Upper housing of a round robot vacuum. Datum: floor under the centre, front −y, mm.
- Base: six posts, seats z 55, at (±88,−68), (±140,12), (±97.8,82); radial sockets 6.6 wide; 2.9 screws from below.
- Lid: lies at z 72.5, flush at radius 143.5; screws (±30,−34), (±30,45); 3 mm pegs (±128,30), (±102,78), (±98,−36).
- Key board: underside z 73.5, screws (±17,−16), lead (−12,−38).
- Bumper: inner edge radius 118.6 about (0,−5), underside z 66, moves 3.5 back.
- Bin: 182 wide, top z 67, leaves rearward; its 12 mm tooth catches at y 98, above z 70. Its button surround rises through the deck from y 103 back: 31 wide there, and widening 15.5° on each side to the rear.
- Wheel housings reach z 69.5 at x ±108 to ±133, y 12. The wheel arms' horns swing up to z 64.5 at x ±91 to ±112, y −47 to −28.
- Hold down: fan duct, z 64 at (±40,52); microswitches, z 30.2 at (±58.5,−99.4), 56.8 at (±95.6,−22.6), 47.8 at (60,43).
- Exhaust through rear flanks: 700 mm² or more.
- Socket panel: keep ±19 open to z 47, 32° behind +x.
- Load: 100 N down through the lid.
- 100,000 a year.

The shell has to carry a 100 N press to six posts and still let a bin slide out behind. I mould it in PC-ABS with a 3.5 mm deck and skirt. The skirt flares from radius 150 to 153 toward its foot, so it draws freely from the tool.

Six bosses hang from the deck into the base's sockets. Thin posts beside them end just above the microswitches and the duct, and keep these from lifting.

In front, a 2.5 mm ledge lies 0.5 mm under the bumper and reaches radius 122, so it closes the gap behind the bumper's edge as far back as y −56. From there to the bumper's ends there is no ledge, and the 4 mm gap lets dust and drips into the base. The ledge can't run on there: its underside is at z 63, and the wheel arms' horns swing up to z 64.5. So the base must have no board or plug under that gap. Over the wheel housings the deck is thinned to 2.5 mm, which leaves them 0.5 mm. The same thinning behind the catch window forms the edge that the bin's tooth hooks on.

Each flank has 16 slots of 2.5 x 12 mm, about 930 mm² in all. They need one slide per side in the tool.

The model, in CadQuery:

```python
"""Top shell."""

import math
import cadquery as cq

SKIN, WALL, THIN = 3.5, 2.5, 2  # large, middling and small mouldings
DRAFT, SLIGHT = 1, 0.6  # degrees on walls, and on ribs and seats
PILOT, CLEAR, BOSS = 2.3, 3.2, 6.4  # for 2.9 tapping screws
CLEAR_WIDE = 3.4  # ISO 273 medium, where holes lie far apart
PILOT_S = 1.7
BOSS_S = 4.8
LEAD_IN = 0.3
SIDES = 1, -1
SKIRT_R, SKIRT_Z = 153, 21  # lower edge of the top shell
SHOULDER_R, SHOULDER_Z = 150, 69.3  # foot of the broad chamfer
DECK_R, DECK = 145, 72.5
DECK_UNDER = DECK - SKIN
SEAM_R, SEAM_Z = 143.5, 73.4  # where the chamfer passes flush from the top shell to the lid
FRONT_Y, LID_FRONT_R = -5, 114.5  # centre of the bumper's arcs, and the lid's front edge
STEP_Y, STEP_ANGLE, STEP_FILLET = -12, 7, 9  # where that edge turns out to the flanks
NOTCH_Y, NOTCH_HALF, NOTCH_ANGLE, NOTCH_FILLET = 103, 15.5, 15.5, 9
KEY_Y = -16
KEY_BOARD_Z = 73.5
KEY_SCREWS = [(s * 17, KEY_Y) for s in SIDES]
KEY_LEAD = -12, -38  # hole in the deck
LID_SCREWS = [(s * 30, y) for s in SIDES for y in (-34, 45)]
LID_PEGS = [(s * x, y) for s in SIDES for x, y in ((128, 30), (102, 78), (98, -36))]
SHELL_SCREWS = [(s * x, y) for s in SIDES for x, y in ((88, -68), (140, 12), (97.8, 82))]
SHELL_SEAT = 55
LEDGE_R, LEDGE_Y, LEDGE_Z = 122, -56, 65.5  # shelf under the bumper's gap
BAY_X, BAY_Y = 91.8, 59  # half width and front of the bin's bay
VENTS, VENT_W, VENT_Z, VENT_TOP = [24 + 4.5 * k for k in range(16)], 2.5, 53.5, 65.5  # exhaust slots along both rear flanks
DECK_RIBS, BIN_LIFT = (35, 60), 0.3  # ribs that hold the bin down, and the play under them
RIM_Z = 26
RIM_TOP = 28.5
BIN_TOP, BIN_LID_TOP = 65, 67
CATCH_Y = 98
CATCH_W = 12
KEEPER_Z = DECK - WALL
PANEL_ANGLE = 32
PANEL_W = 52
PANEL_TOP = 49
PINION = 12
COARSE = 0.6
COARSE_TEETH = 34
COARSE_STEP = COARSE * (PINION + COARSE_TEETH) / 2
AXLE_Y = 12
WHEEL_D = 64
RESERVE = 1
PIVOT_Z, ARM_L = WHEEL_D / 2 + RESERVE, 4 * COARSE_STEP
PIVOT_Y = AXLE_Y - ARM_L
DROP = 23
HORN_R = 3.5
HOOD_TOP = 51
SWITCH_T = 5.8
HORN_STOP = HORN_R / math.cos(math.radians(DROP)) + (HOOD_TOP - PIVOT_Z) * math.tan(math.radians(DROP))
DROP_SWITCH = 95.6, PIVOT_Y + HORN_STOP + 9.2
HEAD_TOP = 42
MOUTH_Y = 57
BIN_SWITCH = (60, 43)
OUTLET_X = 40
OUTLET_TOP = 62
DUCT_KEEPERS, DUCT_LIFT, KEEPER_D = [(s * OUTLET_X, MOUTH_Y - 5) for s in SIDES], 0.1, 4  # posts under the deck, and the play under them
BUMP_SWITCH = 58.5, -99.4
SWITCH_KEEPERS = [(s * x, y, z) for s in SIDES for (x, y), z in ((BUMP_SWITCH, (RIM_Z + RIM_TOP - SWITCH_T) / 2), (DROP_SWITCH, HOOD_TOP))] + [(*BIN_SWITCH, HEAD_TOP)]


def lean(height, angle=DRAFT):
    return abs(height) * math.tan(math.radians(angle))


def block(x0, x1, y0, y1, z0, z1, angle=DRAFT):
    """Narrows from z0 to z1 by the angle."""
    return (
        cq.Workplane(origin=((x0 + x1) / 2, (y0 + y1) / 2, z0))
        .rect(abs(x1 - x0), abs(y1 - y0))
        .extrude(z1 - z0, taper=angle)
    )


def posts(points, z0, z1, d, angle=DRAFT):
    """Round, d across at z0, narrowing toward z1."""
    cone = cq.Solid.makeCone(d / 2, d / 2 - lean(z1 - z0, angle), abs(z1 - z0), dir=cq.Vector(0, 0, z1 - z0))
    return cq.Workplane(origin=(0, 0, z0)).pushPoints(points).eachpoint(lambda at: cone.moved(at), True)


def turned(*profile):
    """A profile of (r, z) turned about the upright axis."""
    return cq.Workplane("YZ").polyline(profile).close().revolve(360, (0, 0, 0), (0, 1, 0))


def pilots(points, mouth, end, d):
    """The cored holes for tapping screws, with a lead-in chamfer at the mouth."""
    r = (d + 0.05) / 2
    way = math.copysign(LEAD_IN, end - mouth)
    hole = turned((0, mouth), (r + LEAD_IN, mouth), (r, mouth + way), (r - lean(end - mouth, SLIGHT), end), (0, end)).val()
    return cq.Workplane().pushPoints(points).eachpoint(lambda at: hole.moved(at), True)


def lid_front(top, grow=0):
    """The plan of the lid's front: an arc that turns out to the flanks behind the bumper's ends.

    It is drawn from the top down to the skirt, and widens on the way."""
    turn = math.radians(STEP_ANGLE)

    def outline(z):
        spread = lean(top - z, SLIGHT)
        front_r = LID_FRONT_R + grow + spread
        fillet_r = STEP_FILLET - grow - spread
        edge = lambda x: STEP_Y - grow - spread / math.cos(turn) + (x - LID_FRONT_R) * math.tan(turn)
        # centre of the fillet between the arc and the flank
        reach = front_r + fillet_r
        bearing = turn + math.asin(((edge(0) - FRONT_Y) * math.cos(turn) - fillet_r) / reach)
        cx, cy = reach * math.cos(bearing), FRONT_Y + reach * math.sin(bearing)
        on_fillet = lambda a: (cx + fillet_r * math.cos(a), cy + fillet_r * math.sin(a))
        x0, y0 = on_fillet(bearing + math.pi)
        x1, y1 = on_fillet((bearing + turn + 1.5 * math.pi) / 2)
        x2, y2 = on_fillet(turn + math.pi / 2)
        return (
            cq.Workplane(origin=(0, 0, z))
            .moveTo(-x0, y0)
            .threePointArc((0, FRONT_Y - front_r), (x0, y0))
            .threePointArc((x1, y1), (x2, y2))
            .lineTo(180, edge(180))
            .lineTo(180, 180)
            .lineTo(-180, 180)
            .lineTo(-180, edge(180))
            .lineTo(-x2, y2)
            .threePointArc((-x1, y1), (-x0, y0))
            .close()
            .val()
        )

    return cq.Workplane(obj=cq.Solid.makeLoft([outline(SKIRT_Z), outline(top)], True))


def notch_outline(grow=0):
    """The tapered notch round the release button; it widens to the rear, so that the bin slides out."""
    front = NOTCH_Y - grow
    half = lambda y: NOTCH_HALF + grow / math.cos(math.radians(NOTCH_ANGLE)) + (y - NOTCH_Y) * math.tan(math.radians(NOTCH_ANGLE))
    return (
        cq.Sketch()
        .polygon([(-half(front), front), (half(front), front), (half(170), 170), (-half(170), 170), (-half(front), front)])
        .vertices("<Y")
        .fillet(NOTCH_FILLET + grow * 0.55)
    )


def shell_body():
    return turned(
        (0, SKIRT_Z), (SKIRT_R, SKIRT_Z), (SHOULDER_R, SHOULDER_Z), (SEAM_R + 0.15, SEAM_Z - 0.05), (SEAM_R + 0.1, DECK), (0, DECK)
    ).intersect(lid_front(SEAM_Z))


def shell_ledge(bottom):
    return (
        cq.Workplane(origin=(0, FRONT_Y, bottom))
        .circle(LEDGE_R)
        .circle(LID_FRONT_R - SKIN + 0.2)
        .extrude(LEDGE_Z - bottom)
        .intersect(block(-150, 150, -150, LEDGE_Y, SKIRT_Z, DECK, 0))
    )


def shell_room():
    return turned(
        (0, SKIRT_Z), (SKIRT_R - SKIN, SKIRT_Z), (SHOULDER_R - SKIN + 0.1, SHOULDER_Z - 1.9), (DECK_R - 1, DECK_UNDER), (0, DECK_UNDER)
    ).intersect(lid_front(DECK, -SKIN))


def shell_front():
    """All that is open under the bumper."""
    return posts([(0, 0)], SKIRT_Z, LEDGE_Z - 0.5, 2 * (SKIRT_R - SKIN - 0.3), 4)


def vent(side, y):
    """It widens outward."""
    wall = math.sqrt(SHOULDER_R**2 - y * y)
    slot = cq.Sketch().rect(VENT_W, VENT_TOP - VENT_Z).vertices().fillet(1)
    return (
        cq.Workplane("YZ", origin=(side * (wall + 4), y, (VENT_Z + VENT_TOP) / 2))
        .placeSketch(slot)
        .extrude(-side * 10, taper=SLIGHT)
    )


shell = shell_body().cut(shell_room()).cut(shell_front())
shell = shell.cut(block(-BAY_X - 0.9, BAY_X + 0.9, 100, 170, SKIRT_Z, BIN_LID_TOP + 0.6))  # the bin's bay
shell = shell.cut(
    block(130, 170, -PANEL_W / 2 + 7, PANEL_W / 2 - 7, SKIRT_Z, PANEL_TOP - 2).rotate((0, 0, 0), (0, 0, 1), PANEL_ANGLE)
)
shell = shell.union(shell_ledge(LEDGE_Z - WALL))
for s in SIDES:
    for y in VENTS:
        shell = shell.cut(vent(s, y))
    for x in DECK_RIBS:
        shell = shell.union(
            block(s * x - 1, s * x + 1, BAY_Y, math.sqrt((DECK_R - 2) ** 2 - x * x), DECK_UNDER, BIN_LID_TOP + BIN_LIFT)
        )
shell = shell.union(posts(SHELL_SCREWS, DECK_UNDER, SHELL_SEAT, BOSS + 0.3))
shell = shell.union(posts(KEY_SCREWS, DECK, KEY_BOARD_Z, BOSS_S)).union(posts(KEY_SCREWS, DECK_UNDER, DECK_UNDER - 2, BOSS_S))
for x, y, z in SWITCH_KEEPERS:  # keep the microswitches on their pegs
    shell = shell.union(posts([(x, y)], DECK_UNDER + 0.5, z + SWITCH_T + 0.3, KEEPER_D, SLIGHT))
shell = shell.union(posts(DUCT_KEEPERS, DECK_UNDER, OUTLET_TOP + THIN + DUCT_LIFT, KEEPER_D, SLIGHT))  # hold the duct's mouth square to the bin's gasket
shell = shell.union(posts([(0, KEY_Y), (0, 0)], DECK, KEY_BOARD_Z, BOSS_S))  # one backs the board under the switch, the other takes the gate
shell = shell.cut(pilots(SHELL_SCREWS, SHELL_SEAT, DECK_UNDER, PILOT))
shell = shell.cut(pilots(KEY_SCREWS, KEY_BOARD_Z, DECK_UNDER - 2, PILOT_S))
for holes, d in ((LID_SCREWS, CLEAR), (LID_PEGS, CLEAR_WIDE), ([KEY_LEAD], 9)):
    shell = shell.cut(cq.Workplane(origin=(0, 0, DECK_UNDER)).pushPoints(holes).circle(d / 2).extrude(SKIN))
shell = shell.cut(block(-CATCH_W / 2 - 1, CATCH_W / 2 + 1, CATCH_Y - 8, CATCH_Y + 0.05, DECK_UNDER, DECK, 0))  # keeper of the bin's catch
# over the wheels and the catch
for s in SIDES:
    shell = shell.cut(block(s * 107, s * 133, AXLE_Y - 11, AXLE_Y + 11, DECK_UNDER, KEEPER_Z, 0).edges("|Z").fillet(2))
shell = shell.cut(block(-CATCH_W / 2 - 1, CATCH_W / 2 + 1, CATCH_Y, NOTCH_Y, DECK_UNDER, KEEPER_Z, 0))
shell = shell.cut(
    cq.Workplane(origin=(0, 0, BIN_TOP)).placeSketch(notch_outline(0.6)).extrude(DECK + 1 - BIN_TOP, taper=DRAFT)
)

result = shell
```
